- Holds the bearing on which a small robot's gripper rolls, 90 degrees each way, under the wrist.
- Datum: the roll axis, at the lower ends of two pillars that hang from the wrist.
- Pillars: 28 mm to each side of the axis, 5.5 mm hexagon, each with an M3 stud 6 mm long pointing down.
- Bearing: 15 x 21 x 4 mm, with a flange of 22.5 x 0.8 mm at its lower end. It must not come out downward or upward. The gripper's hub, fixed to the servo above, has a collar 0.8 mm under the inner ring.
- The gripper's frame turns 5.6 mm below the datum. At that height it stays within 14 mm of the axis.
- Worst load: the wrist's drive can press the fingertips against an obstacle with 20 N, about 80 mm below the bearing.
- Every gram here loads the whole arm.
- Three a year.

The part is a ring with two ears, and it is flat, so I laser-cut it from 3 mm 6061-T6 and ream only the seat. Three millimetres plus the flange leave 1.8 mm to the turning frame.

The seat is 20.99 mm for a light press. The bearing enters from below until its flange meets the plate, which stops it going up. The press keeps it from dropping, and should that slip, the hub's collar catches it within 0.8 mm.

The ears are 10 mm wide and run out to M3 threads at 28 mm. The pillars' studs screw straight into them, so no nuts are needed. The studs stand 3 mm out below, 0.4 mm past the top of the turning frame, but at 28 mm from the axis they are well outside its 14 mm.

Round the bearing the ring is 3 mm wide, and that is the weakest place. A push of 20 N at 80 mm gives 1.6 N m, or 76 N on each side of the ring, half of it to each ear. That makes roughly 38 x 12 / 4.5 = 100 MPa, well under the 276 MPa at which this alloy yields. Fillets of 6 mm soften the corners where the ears begin.

CAD program (FreeCAD, mm):

```python
"""Roll plate. z = 0 is its underside; the datum, at the pillars' lower ends, is its upper face at z = 3."""

import math
import FreeCAD as App
import Part
from FreeCAD import Vector

UP = Vector(0, 0, 1)
BOTH = (-1, 1)
M3 = 3
THICK = 3
ROLL_BEARING_D = 21
ROLL_SEAT = ROLL_BEARING_D - 0.01
ROLL_POST_Y = 28
ROLL_PLATE_D = 27
ARM_R = 5  # half the arm's width
FILLET_R = 6


def through(shape, d, points):
    for p in points:
        shape = shape.cut(Part.makeCylinder(d / 2, THICK + 2, p - UP))
    return shape


def arc(a, b, c):
    return Part.Arc(a, b, c).toShape()


# Each fillet touches the disc and the side of an arm
disc_r = ROLL_PLATE_D / 2
cx = ARM_R + FILLET_R
cy = math.sqrt((disc_r + FILLET_R) ** 2 - cx ** 2)
angle = math.atan2(cy, cx)
tx = disc_r * math.cos(angle)
ty = disc_r * math.sin(angle)
mx = cx - FILLET_R * math.cos(angle / 2)
my = cy - FILLET_R * math.sin(angle / 2)

# Half the outline: the disc's right side and the arm towards +y
half = [
    arc(Vector(tx, -ty, 0), Vector(disc_r, 0, 0), Vector(tx, ty, 0)),
    arc(Vector(tx, ty, 0), Vector(mx, my, 0), Vector(ARM_R, cy, 0)),
    Part.LineSegment(Vector(ARM_R, cy, 0), Vector(ARM_R, ROLL_POST_Y, 0)).toShape(),
    arc(Vector(ARM_R, ROLL_POST_Y, 0), Vector(0, ROLL_POST_Y + ARM_R, 0), Vector(-ARM_R, ROLL_POST_Y, 0)),
    Part.LineSegment(Vector(-ARM_R, ROLL_POST_Y, 0), Vector(-ARM_R, cy, 0)).toShape(),
    arc(Vector(-ARM_R, cy, 0), Vector(-mx, my, 0), Vector(-tx, ty, 0)),
]
outline = Part.Wire(half + [e.rotated(Vector(0, 0, 0), UP, 180) for e in half])

plate = Part.Face(outline).extrude(UP * THICK)
plate = through(plate, ROLL_SEAT, [Vector(0, 0, 0)])
plate = through(plate, M3, [Vector(0, s * ROLL_POST_Y, 0) for s in BOTH])

result = plate
Part.show(result)
```
